- Joins the two halves of an ABS housing round one of its rounded ends, from inside. It stays on the upper half when the two are parted.
- Datum: the centre of the rounded end, at the height of the seam.
- The housing's inner wall has a 198.7 mm radius there and runs on as two straight flanks. A round opening's blend begins 120 mm along each flank.
- Screws: 2.9 × 9.5 mm tapping screws through the 3.3 mm wall. Two sit 7 mm above the seam, 102 mm along the flanks. Six sit 7 mm below: two at the same places, four round the end at ±28° and ±75°.
- A wheel spins inside, with a radius of 172 mm at the seam's height.
- Vibration, sun and rain. 200 a year.

The wall is too thin to hold a screw, so the strip supplies the thread and bridges the seam. ABS can be glued to the ABS upper half and expands with it.

A moulding tool would not pay for 200 strips. I saw a flat bar from sheet, bend it hot over a form and drill it in a jig. A laser would melt the ABS and drive toxic fumes out of it, hydrogen cyanide among them.

It is 6 mm thick. A 9.5 mm screw has 6.2 mm left after the wall, so it reaches right through the strip, in 2.2 mm holes. The inner face then lies at 192.7 mm, 20 mm clear of the wheel.

At 26 mm high it has 13 mm on each side of the seam, and each screw row sits near the middle of its half. The legs run 112 mm along the flanks, just past the last screws, and stop 8 mm before the opening's blend.

The part in build123d (millimetres):

```python
"""Seam strip. The origin is the middle of the housing at the seam's height, z up; the brief's datum lies at x = 254."""

import math
from collections import namedtuple
from functools import cache
from build123d import *

WHEEL_X = 254
SHELL_R = 202
SHELL_WALL = 3.3
STRIP_T, STRIP_H, STRIP_FROM, SEAM_SCREW_Z, SEAM_SCREW_X, SEAM_ANGLES = 6, 26, 142, 7, 152, (-75, -28, 28, 75)
STRIP_R = SHELL_R - SHELL_WALL
SIDES = (-1, 1)
Bore = namedtuple("Bore", "at along d depth tap tap_depth pitch ream sink flat", defaults=(0, 0, 0, False, 0, False))


def polar(radius, degrees):
    return radius * math.cos(math.radians(degrees)), radius * math.sin(math.radians(degrees))


def cut_bores(bores):
    """Drills, taps and countersinks the part that is being built."""
    add([Plane(bore.at, z_dir=bore.along) * bore_room(*bore[2:]) for bore in bores], mode=Mode.SUBTRACT)


@cache
def bore_room(d, depth, tap, tap_depth, pitch, ream, sink, flat):
    wide = max(d, tap) / 2
    mouth = [(sink / 2, -3), (sink / 2, 0), (wide, sink / 2 - wide)] if sink else [(wide, -3)]
    thread = [(wide, tap_depth), (d / 2, tap_depth)] if tap else []
    with BuildPart() as room:
        revolve(outline([(0, -3), *mouth, *thread, (d / 2, depth), (0, depth + 0.3 * d * (not flat))], Plane.XZ), Axis.Z)
    return room.part


def outline(corners, plane=Plane.XY):
    """A polygon; a corner's third number is its radius."""
    turn = sum(a[0] * b[1] - a[1] * b[0] for a, b in zip(corners, [*corners[1:], corners[0]]))
    with BuildSketch(plane) as sketch:
        Polygon(*[c[:2] for c in (corners if turn > 0 else corners[::-1])], align=None)
        for x, y, radius in (c for c in corners if len(c) > 2):
            fillet(sketch.vertices().sort_by_distance((x, y, 0))[0], radius)
    return sketch.sketch


def seam_bores(radius, z, d, depth, angles=SEAM_ANGLES):
    """The screw holes beside the openings and round the lobe at +x."""
    return [*[Bore((SEAM_SCREW_X, side * radius, z), (0, -side, 0), d, depth) for side in SIDES],
            *[Bore((WHEEL_X + polar(radius, a)[0], polar(radius, a)[1], z), (*polar(-1, a), 0), d, depth) for a in angles]]


STRIP_BORES = [*seam_bores(STRIP_R, SEAM_SCREW_Z, 2.2, STRIP_T + 1, ()), *seam_bores(STRIP_R, -SEAM_SCREW_Z, 2.2, STRIP_T + 1)]


@cache
def make_seam_strip():
    with BuildPart() as strip:
        with BuildSketch():
            SlotCenterToCenter(2 * WHEEL_X, 2 * STRIP_R)
            SlotCenterToCenter(2 * WHEEL_X, 2 * (STRIP_R - STRIP_T), mode=Mode.SUBTRACT)
            with Locations((STRIP_FROM, 0)):
                Rectangle(600, 600, align=(Align.MIN, Align.CENTER), mode=Mode.INTERSECT)
        extrude(amount=STRIP_H / 2, both=True)
        cut_bores(STRIP_BORES)
    return strip.part


result = make_seam_strip()
```
